This part holds the stator of a 400 W servo motor and joins its two end shields, which stand 52 mm apart. From the rear shield's face, the 53.96 mm stator stack runs from 8.5 to 40.5 mm, with end turns 48 mm across; its peak torque is 3.8 N·m. The rear shield has a spigot of 51.95 x 2 mm, the front one 53.95 x 3 mm, and each takes M3 screws at (-16.5, -26) and its quarter turns about the axis. On the -x side sit a phase socket with a 12.9 x 6.9 mm spigot centred at 6.3 mm, M3 screws for socket and earth lug at y = ±11 and 7.2 mm, and a cover 35 mm wide with M2.5 screws at y = ±14.5 and 20.5 mm. Mounting screws with 8.5 mm heads pass along the corners at (±24.75, ±24.75). Make 500 a year for workshop air.

Everything along the axis shares one outline, so the case is sawn from a 6063 extrusion: a 60 mm square with corners fluted for the mounting screws and eight shallow grooves on each of two faces.

Two bores are cut in one set-up, so both shields and the stator share an axis. The front bore is 54 mm and takes stator and front spigot. The rear one is 52 mm and leaves a step at 8.5 mm that sets the stator's place. The wall is 3 mm at its thinnest flat. The stator is bonded in: 3.8 N·m on a surface of π x 54 x 32 mm is only 0.03 MPa.

Each end has four M3 threads 10 mm deep, in the thicker metal beside the flutes. A 13 x 7 mm slot seats the socket. The case is anodised, but its bores, its threads and the earth lug's seat round the M3 hole at y = -11 mm are masked: the coating insulates, and without bare metal there a winding fault could leave case and shields live.

The part in CadQuery (millimetres):

```python
"""Motor case."""

import math
import cadquery as cq

CAP_H, REAR_T, CASE_L = 39, 6, 52
Z_CASE = CAP_H + REAR_T
LEAD_IN = 0.5
PITCH = {2: 0.4, 2.5: 0.45, 3: 0.5, 4: 0.7, 5: 0.8, 6: 1}


def polar(radius, angle):
    return radius * math.cos(math.radians(angle)), radius * math.sin(math.radians(angle))


def pinwheel(x, y):
    """A place and its three quarter turns."""
    return [(x, y), (-y, x), (-x, -y), (y, -x)]


FRAME = 60
MOUNT_CIRCLE = 70
MOUNT_HOLES = pinwheel(*polar(MOUNT_CIRCLE / 2, 45))
FLUTE_R = 4.5
LOBE_R = 2
RIB_COUNT, RIB_PITCH, RIB_FROM, RIB_GAP, RIB_DEPTH = 4, 2.2, 10, 1.1, 0.8
TIE_ALONG, TIE_OUT = 16.5, 26
TIE_HOLES = pinwheel(-TIE_ALONG, -TIE_OUT)
TIE_THREAD = 10
STATOR_D = 54
STATOR_AT = 8.5
CASE_BORE = 52
CASE_PORT_D = 7
CASE_PORT_AT = 6.3
PHASE_PITCH = 3
EARTH_Y = -11
EARTH_AT = 7.2
COVER_THREAD = 4.8
COVER_SCREW_ACROSS, COVER_SCREW_ALONG, COVER_Z = 14.5, 3.5, 62


def core_depth(d, thread):
    """How deep the tap drill's full diameter goes under a blind thread."""
    return thread + 2 * PITCH[d]


def blind_threads(workplane, points, d, thread):
    """The room of blind tapped holes, from their mouths along the workplane's normal."""
    mouths = workplane.pushPoints(points)
    threads = mouths.circle(d / 2).extrude(thread)
    cores = mouths.circle((d - PITCH[d]) / 2).extrude(core_depth(d, thread))
    return threads.union(cores)


def motor_body(length):
    """The motor's square, fluted at the corners for its mounting screws, with ribs."""
    wall = MOUNT_HOLES[0][0] - FLUTE_R
    flutes = (
        cq.Workplane("XY")
        .pushPoints(pinwheel(wall + FRAME / 4, wall + FRAME / 4))
        .rect(FRAME / 2, FRAME / 2)
        .extrude(length)
        .edges("|Z")
        .fillet(FLUTE_R)
    )
    rib_gaps = (
        cq.Workplane("XY")
        .pushPoints([(x * (RIB_FROM + RIB_GAP / 2 + k * RIB_PITCH), y * FRAME / 2) for k in range(RIB_COUNT) for x in (-1, 1) for y in (-1, 1)])
        .slot2D(2 * RIB_DEPTH, RIB_GAP, 90)
        .extrude(length)
    )
    return (
        cq.Workplane("XY")
        .rect(FRAME, FRAME)
        .extrude(length)
        .cut(flutes)
        .edges("|Z")
        .filter(lambda e: max(abs(e.Center().x), abs(e.Center().y)) > FRAME / 2 - 0.01)
        .fillet(LOBE_R)
        .cut(rib_gaps)
    )


def side():
    """The motor's side at -x, looking into the case, with y across and z up."""
    return cq.Workplane("YZ", origin=(-FRAME / 2, 0, 0))


bore = (
    cq.Workplane("XZ")
    .polyline([
        (0, 0),
        (CASE_BORE / 2 + LEAD_IN, 0),
        (CASE_BORE / 2, LEAD_IN),
        (CASE_BORE / 2, STATOR_AT),
        (STATOR_D / 2, STATOR_AT),
        (STATOR_D / 2, CASE_L - LEAD_IN),
        (STATOR_D / 2 + LEAD_IN, CASE_L),
        (0, CASE_L),
    ])
    .close()
    .revolve(360, (0, 0), (0, 1))
)

ties = blind_threads(cq.Workplane("XY"), TIE_HOLES, 3, TIE_THREAD)

# The phase socket's seat in the case: a slot round its three solder cups.
case_port = (
    side()
    .center(0, CASE_PORT_AT)
    .slot2D(2 * PHASE_PITCH + CASE_PORT_D, CASE_PORT_D)
    .extrude(FRAME / 4)
)

# for the phase socket and the earth lug
earth_holes = (
    side()
    .pushPoints([(y * EARTH_Y, EARTH_AT) for y in (-1, 1)])
    .circle(3 / 2)
    .extrude(FRAME / 4)
)

# Where the cover's screws stand on the motor's face, as (y, z).
cover_screws = [(y * COVER_SCREW_ACROSS, COVER_Z + COVER_SCREW_ALONG - Z_CASE) for y in (-1, 1)]

result = (
    motor_body(CASE_L)
    .cut(bore)
    .cut(ties)
    .cut(ties.mirror("XY", (0, 0, CASE_L / 2)))
    .cut(case_port)
    .cut(earth_holes)
    .cut(blind_threads(side(), cover_screws, 2.5, COVER_THREAD))
)
```
